The hub of a wafer-saw blade carries a foil cutting ring, 0.08 mm thick and 55.56 mm outside with a 47.30 mm H6 hole, its underside 4.14 mm above the nut face within 0.002 mm run-out, and its outer 1.2 mm free for the cut and for water from behind. It slides on a 19.05 mm spindle and is clamped with 1,000 N between a nut bearing on 21 to 37 mm diameter and a mount's land of 21 to 31 mm, 3.7 mm above the nut face; a jig grips a dovetail, 39 mm across its sharp edge at the nut face and leaning in 30° from the axis, 0.5 to 1.4 mm up. Allow for 45,000 rpm, 5 N at the ring's rim, deionised water, a 5 µm coating under the ring, at most 19 g, and 50,000 hubs a year.

Mass and speed point to aluminium 7075-T6: this shape weighs about 14 g, where steel would weigh 39 g. Every surface is round about one axis, so it is turned from bar.

The seat is 31.3 mm across, with a 45° wall that leads in the mount's land. It is cut in one chucking with the ring's lands, which ties the ring's plane to the mount.

A 47.27 mm pilot centres the ring and leaves at least 0.02 mm of play over the coating. At 0.06 mm high it stays below the foil's top. Two lands, the inner 0.2 mm wide and the outer 0.4 mm, set the ring's height, and a bed up to 0.05 mm deep between them takes the glue. Turning leaves a fillet at the pilot's foot, and in a plain corner one from a 0.05 mm tool nose would stand nearly 0.02 mm high at the foil's edge, 0.01 mm from the pilot, where the run-out allows 0.002 mm. So a groove 0.2 mm wide and 0.06 mm deep at the pilot's foot sinks the fillet below the inner land. The groove fills with glue too, which adds 1.8 mm³ to the dose.

The outside is 53.16 mm, which frees 1.2 mm of ring. Behind it a 30° cone thins the 2 mm flange to a 0.2 mm edge and opens a path for water. Radii of 0.3 mm at the dovetail's edge and 0.5 mm at its root leave the jaws' strip of wall straight at nominal size.

The part in OpenSCAD (millimetres):

```openscad
// Hub.

$fn = 360;

BLADE_D = 55.56;  // hub blade of the 2-inch class
BORE_D = 19.05;  // slides on the 0.750 inch blade spindle
EXPOSURE = 1.2;  // free rim: a 0.775 wafer, the cut into the tape, a gap and wear
RING_ID = 47.3;
HUB_D = BLADE_D - 2 * EXPOSURE;
HUB_T = 4.2;  // down to the nut face
BORE_CHAMFER = 0.5;  // at both ends
SEAT_D = 31.3;  // sunk face that bears on the spindle's mount
SEAT_DEPTH = 0.5;  // its wall slopes at 45 degrees
FLANGE_T = 2;
LAND = 0.2;  // edge of the hub behind the rim
CONE_ANGLE = 30;  // from the ring's plane, lets the water jet reach the rim
BOSS_D = 39;  // takes the saw's nut
GRIP_ANGLE = 30;  // dovetail for the handling jig
GRIP_ROOT_R = 0.5;
GRIP_EDGE_R = 0.3;
PILOT_H = 0.06;
PILOT_PLAY = 0.03;  // on the diameter, 0.02 over the hub's nickel
RELIEF_W = 0.2;  // groove at the pilot's foot, taken from the inner land
RELIEF_DEPTH = 0.06;  // sinks the fillet of a 0.05 tool nose below the ring
BED_LAND = 0.4;
BED_DEPTH = 0.05;  // runs out toward the rim
BED_RAMP = 0.2;
BOSS_H = HUB_T - FLANGE_T;
SEAT_Z = HUB_T - SEAT_DEPTH;
BAND_Z = HUB_T - PILOT_H;
NECK_D = BOSS_D - 2 * BOSS_H * tan(GRIP_ANGLE);
CONE_D = HUB_D - 2 * (BAND_Z - LAND - BOSS_H) / tan(CONE_ANGLE);
PILOT_D = RING_ID - PILOT_PLAY;
BED_ID = RING_ID + 2 * BED_LAND;
BED_OD = HUB_D - 2 * BED_LAND;

ARC_STEPS = 16;
GRIP_HALF = (90 - GRIP_ANGLE) / 2;  // half the angle of the dovetail's corners

function arc(x, y, r, from, to) = [
    for (i = [0 : ARC_STEPS])
        let (a = from + (to - from) * i / ARC_STEPS)
        [x + r * cos(a), y + r * sin(a)]
];

module section() {
    polygon(concat(
        [[BORE_D / 2 + BORE_CHAMFER, 0]],
        // rounded edge of the grip
        arc(BOSS_D / 2 - GRIP_EDGE_R / tan(GRIP_HALF), GRIP_EDGE_R,
            GRIP_EDGE_R, -90, GRIP_ANGLE),
        // rounded root of the grip
        arc(NECK_D / 2 + GRIP_ROOT_R / tan(GRIP_HALF), BOSS_H - GRIP_ROOT_R,
            GRIP_ROOT_R, 180 + GRIP_ANGLE, 90),
        [
            [CONE_D / 2, BOSS_H],
            [HUB_D / 2, BAND_Z - LAND],
            [HUB_D / 2, BAND_Z],
            [BED_OD / 2, BAND_Z],
            [BED_ID / 2 + BED_RAMP, BAND_Z - BED_DEPTH],
            [BED_ID / 2, BAND_Z],
            [PILOT_D / 2 + RELIEF_W, BAND_Z],
            [PILOT_D / 2 + RELIEF_W, BAND_Z - RELIEF_DEPTH],
            [PILOT_D / 2, BAND_Z - RELIEF_DEPTH],
            [PILOT_D / 2, HUB_T],
            [SEAT_D / 2 + SEAT_DEPTH, HUB_T],
            [SEAT_D / 2, SEAT_Z],
            [BORE_D / 2 + BORE_CHAMFER, SEAT_Z],
            [BORE_D / 2, SEAT_Z - BORE_CHAMFER],
            [BORE_D / 2, BORE_CHAMFER],
        ]
    ));
}

module hub() {
    rotate_extrude() section();
}

hub();
```
